A camera on a printer's moving carriage watches the jet from the side. An arm holds it out in front of the carriage. Origin: the arm's axis at its rear end; y is to the rear.
- Behind, at y = 0: an upright bar, 40 mm high, with M5 screws coming through at z = ±10 mm.
- In front, at y = -156 mm: the camera's bracket, also with M5 screws at z = ±10 mm.
- The camera with its lens and adjusters weighs about 0.7 kg.
- The carriage brakes sideways at up to 15 m/s². The front end should then move by less than 0.02 mm.
- A tool slide passes 18 mm to the right of the axis; the camera's adjuster is 30 mm to the left.
- 40 a year.

Sideways stiffness decides the section, since the picture must stay sharp while the carriage brakes. The camera then pushes with 0.7 x 15 = 10.5 N. A solid bar 20 mm wide and 40 mm high has I = 26,700 mm⁴ in that direction, and in aluminium its end moves about 7 µm. Upright it is four times stiffer, so the camera's weight costs only about 1 µm.

The footing matters more than the arm. The bar behind is only 12 mm thick. In aluminium, with its nearest screw into the carriage's back plate 100 mm to the right of the arm's axis, its end can turn by 0.4 mrad under the camera's moment, 10.5 x 156 = 1,640 N mm. That moves the front end another 64 µm, so up to 0.07 mm in all where 0.02 mm is allowed. I therefore ask the bar's designer for a steel bar of the same size with one more M5 screw, its head sunk, 38 mm to the right of the arm's axis at z = 10 mm, and the back plate's designer for the tapped hole. The bar, with I = 5,760 mm⁴, then turns by 1,640 x 38 / (210,000 x 5,760) = 0.05 mrad. That adds about 8 µm, which makes 15 µm in all. The arm needs both: steel or the screw alone would still leave about 0.03 mm. The steel makes the carriage 0.8 kg heavier. The arm's own shape and screws stay the same.

The 20 mm width leaves 8 mm to the passing slide. The 40 mm height matches the bar behind and gives each pair of screws a firm footing.

I mill the arm from 6061-T6 plate, 156 mm long, and drill the end holes in a jig. Both ends are tapped M5, 12 mm deep at the rear and 16 mm in front, so all screws go in along the arm and nothing stands out at its sides. A tube would be lighter but needs welded ends.

The part in build123d (millimetres):

```python
"""Side camera arm."""

from functools import cache
from itertools import product as combinations
from math import radians, tan
from build123d import *

UP = (0, 0, 1)
RIGHT = (1, 0, 0)
FRONT = (0, -1, 0)
REAR = (0, 1, 0)


def pm(size, middle=0):
    """Two places, size to each side of the middle."""
    return middle - size, middle + size


def grid(*axes):
    """Every point with one of the given x, y and z values."""
    return list(combinations(*[a if isinstance(a, tuple) else (a,) for a in axes]))


PITCH = {3: 0.5, 4: 0.7, 5: 0.8, 6: 1, 8: 1.25}
CORE = {3: 2.5, 4: 3.3, 5: 4.2, 6: 5, 8: 6.8}
DRILL_POINT = 140
SADDLE_Y = (98, 378)
ARM = 20
ARM_SCREWS = pm(10)
BAR = (12, 40)
SIDE_ARM_END = -58


def at(point, up=UP, along=None):
    """A place with its z axis along up and its x axis along along."""
    return Location(Plane(point, along or (REAR if abs(up[0]) == 1 else RIGHT), up))


PLANES = {"x": Plane.YZ, "y": Plane.ZX, "z": Plane.XY}


def block(x, y, z, r=0, along="z", mode=Mode.ADD):
    """A prism between the limits x, y and z; its edges along one axis are rounded by r."""
    u, v, w = (sorted(s) for s in {"x": (y, z, x), "y": (z, x, y), "z": (x, y, z)}[along])
    with BuildSketch(PLANES[along].offset(w[0])) as face, Locations((sum(u) / 2, sum(v) / 2)):
        RectangleRounded(u[1] - u[0], v[1] - v[0], r) if r else Rectangle(u[1] - u[0], v[1] - v[0])
    extrude(face.sketch, w[1] - w[0], mode=mode)


def outline(corners):
    """A sketch through corners (u, v) or (u, v, radius)."""
    with BuildSketch() as face:
        Polygon(*[c[:2] for c in corners], align=None)
        for c in corners:
            if len(c) > 2:
                fillet(face.vertices().sort_by_distance((*c[:2], 0))[0], c[2])
    return face.sketch


def turned(profile, places=(Location(),), mode=Mode.ADD):
    """A round body from (diameter, z) or (diameter, z, radius) corners."""
    body = revolve(Plane.XZ * outline([(c[0] / 2, *c[1:]) for c in profile]), Axis.Z, mode=Mode.PRIVATE)
    with Locations(*places):
        add(body, mode=mode)


def tap(points, way, m, depth):
    """Blind tapped holes; the core hole goes three pitches further."""
    floor = depth + 3 * PITCH[m]
    tip = floor + CORE[m] / 2 / tan(radians(DRILL_POINT / 2))
    turned([(0, 0), (m, 0), (m, depth), (CORE[m], depth), (CORE[m], floor), (0, tip)], [at(p, way) for p in points], Mode.SUBTRACT)


def camera_arm(end):
    length = SADDLE_Y[0] - end
    block(pm(ARM / 2), (-length, 0), pm(BAR[1] / 2))
    tap(grid(0, 0, ARM_SCREWS), FRONT, 5, 12)
    tap(grid(0, -length, ARM_SCREWS), REAR, 5, 16)


@cache
def make_side_camera_arm():
    with BuildPart() as p:
        camera_arm(SIDE_ARM_END)
    return p.part


result = make_side_camera_arm()
```
